- Shields the breathing hole of a rubber tank cap from rain and road spray. Datum: the cap's flat top, 23.6 mm across.
- Held by a rubber stem in the middle, 10.5 mm across, with a 13 mm button whose underside is 8.5 mm above the datum.
- The breathing hole is 1.5 mm across, 7.3 mm from the centre.
- A rubber ring around it, 19 mm outside and 3 mm high, must stay clear.
- Air must pass more freely than through the breathing hole.
- Pushed on by hand, without tools.
- Engine bay: -40 to 120 °C, DOT 4 drips, salt.
- 20,000 pieces a year.

The rubber button does the yielding, so the cover can be a stiff shell. Black polypropylene, injection moulded with a 1.2 mm wall, suits the fluid and the price.

The centre hole is 10.5 mm, a close fit on the stem, and the 13 mm button overlaps it by 1.25 mm all round. The shell is 8.5 mm high, exactly the stem's length, so it sits on the cap without rattling.

Its side is 23 mm across with a small bead at the foot, 23.6 mm, to match the cap's top. Inside, 20.6 mm at the foot leaves at least 0.7 mm around the rubber ring.

Four notches in the lower edge, 1.5 mm wide and 1 mm high, open about 5 mm² against the hole's 1.8 mm². Their tops lie 2 mm below the top of the ring, so spray that enters has to climb before it reaches the hole.

The model, in FreeCAD:

```python
"""Vent cover."""

import FreeCAD as App
import Part
from FreeCAD import Vector

EDGE = 0.5
COVER_D, COVER_H, COVER_RISE, COVER_BEAD, NOTCHES, NOTCH_W, NOTCH_H = 23, 7.5, 1, 0.3, 4, 1.5, 1
BUTTON_D = 13
COVER_WALL = 1.2
STEM_D = 10.5

ORIGIN, Z = Vector(0, 0, 0), Vector(0, 0, 1)


def circles_at(shape, z):
    return [e for e in shape.Edges
            if isinstance(e.Curve, Part.Circle) and abs(e.Curve.Center.z - z) < 1e-6]


r, w, top = COVER_D / 2, COVER_WALL, COVER_H + COVER_RISE
profile = [
    (r + COVER_BEAD, 0),
    (r + COVER_BEAD, NOTCH_H),
    (r, NOTCH_H + COVER_BEAD),
    (r - 0.2, COVER_H),
    (BUTTON_D / 2, top),
    (STEM_D / 2, top),
    (STEM_D / 2, top - w),
    (BUTTON_D / 2, top - w),
    (r - w - 0.2, COVER_H - w + 0.2),
    (r - w, 0),
]
points = [Vector(x, 0, z) for x, z in profile]
cover = Part.Face(Part.makePolygon(points + points[:1])).revolve(ORIGIN, Z, 360)

# round the shoulder, outside and inside
cover = cover.makeFillet(1, circles_at(cover, COVER_H))
cover = cover.makeFillet(EDGE, circles_at(cover, COVER_H - w + 0.2))

# round-topped air notches
half, spring = NOTCH_W / 2, NOTCH_H - NOTCH_W / 2
a, b = Vector(0, -half, -NOTCH_H), Vector(0, half, -NOTCH_H)
c, d = Vector(0, half, spring), Vector(0, -half, spring)
outline = Part.Wire([
    Part.LineSegment(a, b).toShape(),
    Part.LineSegment(b, c).toShape(),
    Part.Arc(c, Vector(0, 0, NOTCH_H), d).toShape(),
    Part.LineSegment(d, a).toShape(),
])
notch = Part.Face(outline).extrude(Vector(COVER_D, 0, 0))
for k in range(NOTCHES):
    cover = cover.cut(notch.rotated(ORIGIN, Z, 45 + k * 360 / NOTCHES))

result = cover.removeSplitter()
Part.show(result)
```
